- Final wheel and output shaft of a hobby servo.
- Datum: lower end of the shaft, z = 0.
- Bearings: 5 x 8 x 2.5 at z = 0 to 2.5, and 6 x 10 x 3 at z = 18.6 to 21.6. The shaft must slide in by hand, with 0.35 mm of float.
- Driven by a glass-filled nylon pinion, 9 teeth, module 0.6, 25°, shift +0.05, axis 11.1 mm away, z = 7.8 to 14.4; ratio 28:9.
- Above that pinion, a wheel passes 4.3 mm from the shaft's axis, z = 14.4 to 17.7.
- Case walls: 9.2 mm from the axis.
- Output end: standard 25-tooth, 5.9 mm spline, up to z = 26.6. A 2.6 x 8 tapping screw holds the arm, its head seated at z = 27.9.
- Loads: 0.5 N m at stall, with 30 N sideways at z = 28.8; 54 rpm.
- Made 200,000 times a year.

Wheel, shaft and spline are one acetal moulding, so no joint between them has to pass 0.5 N m. Acetal also runs well on the nylon pinion.

The wheel is 17.7 mm across, nearly the full width between the walls, and 6 mm thick. A solid wheel would sink and warp, so a groove on each side leaves a 1.8 mm web and a rim about 1.5 mm thick under the teeth. The shaft is cored from below.

The hub is 7.1 mm wide, which clears the passing wheel by 0.7 mm. Journals of 4.96 and 5.96 mm slide into the bearings, and the upper shoulder at z = 18.25 gives the float.

The weakest section is the spline round the screw: 500 / 27.5 = 18 MPa in shear and 30 x 7.2 / 13.8 = 16 MPa in bending, together about half of acetal's limit. The 2.05 mm pilot takes 6.7 mm of the screw, tapered tip included. Teeth and lower journal form in the same mould half, so they run true.

The part in CadQuery (millimetres):

```python
"""Output gear. Wheel, shaft and spline in one; z = 0 is the shaft's lower end, level with the lower bearing's underside."""

import math
import cadquery as cq

EDGE_R = 0.3
DECK_TOP = 22.2
LEAD_IN = 0.3  # chamfer on seats and spigots
PILOT_SPARE = 0.7
STAGE_4 = dict(module=0.6, pinion=9, wheel=28, pressure_angle=25, shift=0.05, pinion_addendum=1.1, wheel_addendum=0.75, clearance=0.25, backlash=0.07)
END_PLAY, WHEEL_GAP = 0.35, 0.6  # each gear floats by the first; wheels that overlap stand the second apart
FIRST_Z = 23.2
FIRST_FACE = 1.1
SECOND_FACE = 2
OUTPUT_FACE = 6
SECOND_Z = FIRST_Z + FIRST_FACE + WHEEL_GAP
THIRD_Z = SECOND_Z + SECOND_FACE + WHEEL_GAP
UPPER_BEARING, LOWER_BEARING = (6, 10, 3), (5, 8, 2.5)  # MR106ZZ, MR85ZZ
RING_T = 0.6
LOWER_BEARING_Z, UPPER_BEARING_Z = DECK_TOP - LOWER_BEARING[2], 38.3
BEARING_SLIP = 0.04
OUTPUT_WEB, OUTPUT_RIM_D, OUTPUT_HUB_D, OUTPUT_CORE_D = 1.8, 12.2, 7.1, 2.4
OUTPUT_WHEEL_TOP, OUTPUT_SHOULDER = THIRD_Z + OUTPUT_FACE - LOWER_BEARING_Z, UPPER_BEARING_Z - END_PLAY - LOWER_BEARING_Z  # above the shaft's lower end
SPLINE_TEETH, SPLINE_D, SPLINE_ROOT_D, SPLINE_TOP = 25, 5.9, 5.3, 46.3  # the 25T servo spline
HORN_SEAT_Z = 47.6
HORN_SCREW_L = 8
HORN_SCREW_PILOT = 2.05


def level(z):
    return cq.Workplane("XY", origin=(0, 0, z))


def polar(radius, radians):
    return radius * math.cos(radians), radius * math.sin(radians)


def gear_plan(z, stage, teeth, shift, addendum, dedendum, thinning=0):
    """An involute spur gear with fully rounded roots; a tooth points along +x."""
    module = stage["module"]
    pressure, step = math.radians(stage["pressure_angle"]), 2 * math.pi / teeth
    pitch_r = module * teeth / 2
    base_r, tip_r, root_r = pitch_r * math.cos(pressure), pitch_r + module * addendum, pitch_r - module * dedendum

    def roll(r):
        return math.sqrt(max((r / base_r) ** 2 - 1, 0))

    def half(rolled):
        """Half the angle that the tooth takes up where its involute has rolled so far."""
        return (math.pi / 2 + 2 * shift * math.tan(pressure) - thinning / module) / teeth + math.tan(pressure) - pressure - rolled + math.atan(rolled)

    def flank(rolled, turn=0, side=1):
        return polar(base_r * math.hypot(1, rolled), turn + side * half(rolled))

    # the root's round touches both flanks; where it lies under the base circle it undercuts them
    round_r = 0
    for _ in range(20):
        round_r = base_r * (step / 2 - half(roll(root_r + round_r)))
    foot, tip = max(roll(root_r + round_r) - round_r / base_r, 0), roll(tip_r)
    rolls = [foot + (tip - foot) * math.sqrt(k / 6) for k in range(7)]
    plan = level(z).moveTo(*flank(foot, side=-1))
    for k in range(teeth):
        turn = k * step
        plan = (
            plan.spline([flank(rolled, turn, -1) for rolled in rolls[1:]], includeCurrent=True)
            .threePointArc(polar(tip_r, turn), flank(tip, turn))
            .spline([flank(rolled, turn) for rolled in reversed(rolls[:-1])], includeCurrent=True)
            .threePointArc(polar(root_r, turn + step / 2), flank(foot, turn + step, -1))
        )
    return plan.close()


def wheel_plan(z, stage):
    return gear_plan(
        z, stage, stage["wheel"], -stage["shift"], stage["wheel_addendum"], stage["pinion_addendum"] + stage["clearance"], stage["backlash"]
    )


def spline_plan(z):
    """Straight-sided serrations, with a flat on each tip and in each root."""
    step, tip_r, root_r = 2 * math.pi / SPLINE_TEETH, SPLINE_D / 2, SPLINE_ROOT_D / 2
    tooth = ((root_r, -0.4), (tip_r, -0.1), (tip_r, 0.1), (root_r, 0.4))
    return level(z).polyline([polar(r, (k + part) * step) for k in range(SPLINE_TEETH) for r, part in tooth]).close()


def turned(*points):
    return cq.Workplane("XZ").polyline(points).close().revolve()


wheel_z, top, seat_top = OUTPUT_WHEEL_TOP - OUTPUT_FACE, SPLINE_TOP - LOWER_BEARING_Z, UPPER_BEARING_Z + UPPER_BEARING[2] - LOWER_BEARING_Z
stub_r, seat_r, hub_r, rim_r = (LOWER_BEARING[0] - BEARING_SLIP) / 2, (UPPER_BEARING[0] - BEARING_SLIP) / 2, OUTPUT_HUB_D / 2, OUTPUT_RIM_D / 2
stub_l, groove = LOWER_BEARING[2], (OUTPUT_FACE - OUTPUT_WEB) / 2

gear = spline_plan(seat_top).extrude(top - seat_top)
gear = gear.cut(turned((SPLINE_ROOT_D / 2 - 0.1, top), (SPLINE_D / 2 + 0.1, top - 0.5), (SPLINE_D / 2 + 0.1, top)))

# wheel, and the shaft with a journal and a shoulder for each inner ring
wheel = wheel_plan(wheel_z, STAGE_4).extrude(OUTPUT_FACE)
shaft = turned(
    (0, 0), (stub_r - LEAD_IN, 0), (stub_r, LEAD_IN), (stub_r, stub_l), (stub_r + RING_T, stub_l), (hub_r, wheel_z), (hub_r + 0.05, OUTPUT_WHEEL_TOP),
    (hub_r, OUTPUT_SHOULDER), (seat_r, OUTPUT_SHOULDER), (seat_r, seat_top - END_PLAY), (SPLINE_D / 2 + 0.01, seat_top), (0, seat_top),
)
gear = gear.union(wheel).union(shaft)

# cored: a ring each side of the web, and the shaft from below
ring_plan = (
    cq.Sketch()
    .polygon([(hub_r + 0.15, wheel_z), (rim_r + 0.1, wheel_z), (rim_r, wheel_z + groove), (hub_r + 0.25, wheel_z + groove), (hub_r + 0.15, wheel_z)])
    .vertices(">Y")
    .fillet(2 * EDGE_R)
)
ring = cq.Workplane("XZ").placeSketch(ring_plan).revolve()
core = turned((0, 0), (OUTPUT_CORE_D / 2 + 0.2, 0), (OUTPUT_CORE_D / 2, OUTPUT_SHOULDER - 1), (0, OUTPUT_SHOULDER - 1))
gear = gear.cut(ring).cut(ring.mirror("XY", (0, 0, wheel_z + OUTPUT_FACE / 2))).cut(core)

result = (
    gear.faces(">Z")
    .workplane(origin=(0, 0, top))
    .cskHole(HORN_SCREW_PILOT, HORN_SCREW_PILOT + 2 * LEAD_IN, 90, depth=SPLINE_TOP - HORN_SEAT_Z + HORN_SCREW_L + PILOT_SPARE)
)
```
